- Moving half of a palm-size vise. A screw draws it against a fixed jaw with a flat face, 20 mm wide and 24.6 mm high, centred on the screw.
- Datum: the screw's axis at this jaw's gripping face; x into the jaw, y across, z up.
- Screw: M5 x 0.8 along x, pulling 210 N; this jaw is its nut.
- Guides: two hardened 4 mm m6 rods along x, at y = ±7.1, z = 0. Fully open, they end at x = 10.
- Spring round the screw, 7.5 mm outside: 4 mm of it must fit inside this jaw when closed.
- Loose 3 mm dowels, 24 mm long, show 16 mm above the top at z = 12.3. Positions (x, y): (3.5, ±5), (7.5, 0), (7.5, ±7.2). Work pushes them with up to 120 N.
- Must also hold 2 to 3 mm stems upright against the fixed jaw.
- Sweat, damp cloths, grease; 4,000 a year.

The jaw is a 20 x 24.6 x 10 mm block of aluminium 6061-T6, sawn from bar, machined and anodised against sweat. Its 10 mm thickness uses all the rod that is left at the widest opening.

An 8.5 mm pocket, 4 mm deep, takes the spring and leaves 6 mm of M5 thread, more than one diameter. The rod bores are reamed to 4.05 mm for a greased running fit after coating. That leaves 0.83 mm of wall to the pocket and 0.88 mm outside.

Pin holes are drilled 3.05 mm and 8 mm deep, so the dowels lift out by hand. The centre hole's point stops 1.2 mm above the thread. The thinnest wall behind a pin is 0.98 mm, which needs a test with one pin taking the whole load.

For stems, a half-round groove 3.5 mm wide runs 5 mm down the face. It is 1.75 mm deep, so a 2 mm stem still stands 0.25 mm proud and gets pinched.

The part in FreeCAD (millimetres):

```python
"""Rear jaw. Its centre hole is the lead screw's nut.

Here z = 0 is the jaw's underside, so the screw's axis, the brief's datum, lies at z = AXIS_Z.
"""

from math import radians, tan

import FreeCAD as App
import Part
from FreeCAD import Vector

JAW_T, JAW_W, JAW_H = 10, 20, 24.6
AXIS_Z = JAW_H / 2
EDGE = 0.15  # edges and the mouths of holes are broken
GROOVE_D, GROOVE_DEPTH = 3.5, 5  # in the rear jaw; it holds a stem upright against the front jaw's flat face
POCKET_D = 8.5  # seat of the spring
POCKET_DEPTH = 4
OUTER_ROW, OUTER_Y = 7.5, 7.2
INNER_ROW, INNER_Y = 3.5, 5
PIN_HOLES = [(OUTER_ROW, -OUTER_Y), (INNER_ROW, -INNER_Y), (OUTER_ROW, 0), (INNER_ROW, INNER_Y), (OUTER_ROW, OUTER_Y)]
PIN_HOLE_D = 3.05  # slip fit for ISO 8734 dowels of 3 mm
PIN_HOLE_DEPTH, DRILL_POINT = 8, 140  # the pin stands on the drilled floor
ROD_Y = 7.1
ROD_D = 4
ROD_BORE_D = ROD_D + 0.05  # a running fit in the rear jaw, and the gap for retaining compound in the front jaw
THREAD_D = 5


def point(d):
    """The length of a drill's point."""
    return d / 2 / tan(radians(DRILL_POINT / 2))


def drilled(d, depth):
    """A flat-bottomed hole with a broken mouth, down from the origin."""
    r = d / 2
    hole = Part.makeCylinder(r, depth, Vector(0, 0, -depth))
    return hole.fuse(Part.makeCone(r, r + EDGE, EDGE, Vector(0, 0, -EDGE)))


def jaw(screw_hole_d):
    """The block that both jaws share: the gripping face is x = 0, the body lies toward +x."""
    body = Part.makeBox(JAW_T, JAW_W, JAW_H, Vector(0, -JAW_W / 2, 0))
    body = body.makeChamfer(EDGE, [e for e in body.Edges if e.BoundBox.XLength > JAW_T / 2])
    for y, d, depth in [
        (0, screw_hole_d, JAW_T),
        (-ROD_Y, ROD_BORE_D, JAW_T),
        (ROD_Y, ROD_BORE_D, JAW_T),
        (0, POCKET_D, POCKET_DEPTH),
    ]:
        body = body.cut(Part.makeCylinder(d / 2, depth, Vector(0, y, AXIS_Z), Vector(1, 0, 0)))

    # both ends, and the screw hole's mouth in the pocket's floor
    edges = []
    for e in body.Edges:
        x = e.CenterOfMass.x
        if x < EDGE or x > JAW_T - EDGE:
            edges.append(e)
        elif abs(x - POCKET_DEPTH) < EDGE and e.Curve.Radius < POCKET_D / 2 - EDGE:
            edges.append(e)
    body = body.makeChamfer(EDGE, edges)

    tip = point(PIN_HOLE_D)
    pin_hole = drilled(PIN_HOLE_D, PIN_HOLE_DEPTH).fuse(
        Part.makeCone(0, PIN_HOLE_D / 2, tip, Vector(0, 0, -PIN_HOLE_DEPTH - tip))
    )
    for x, y in PIN_HOLES:
        body = body.cut(pin_hole.translated(Vector(x, y, JAW_H)))
    return body


block = jaw(THREAD_D)
# half a turn puts the groove's seam outside the block
groove = drilled(GROOVE_D, GROOVE_DEPTH).rotated(Vector(0, 0, 0), Vector(0, 0, 1), 180)
result = block.cut(groove.translated(Vector(0, 0, JAW_H))).removeSplitter()
Part.show(result)
```
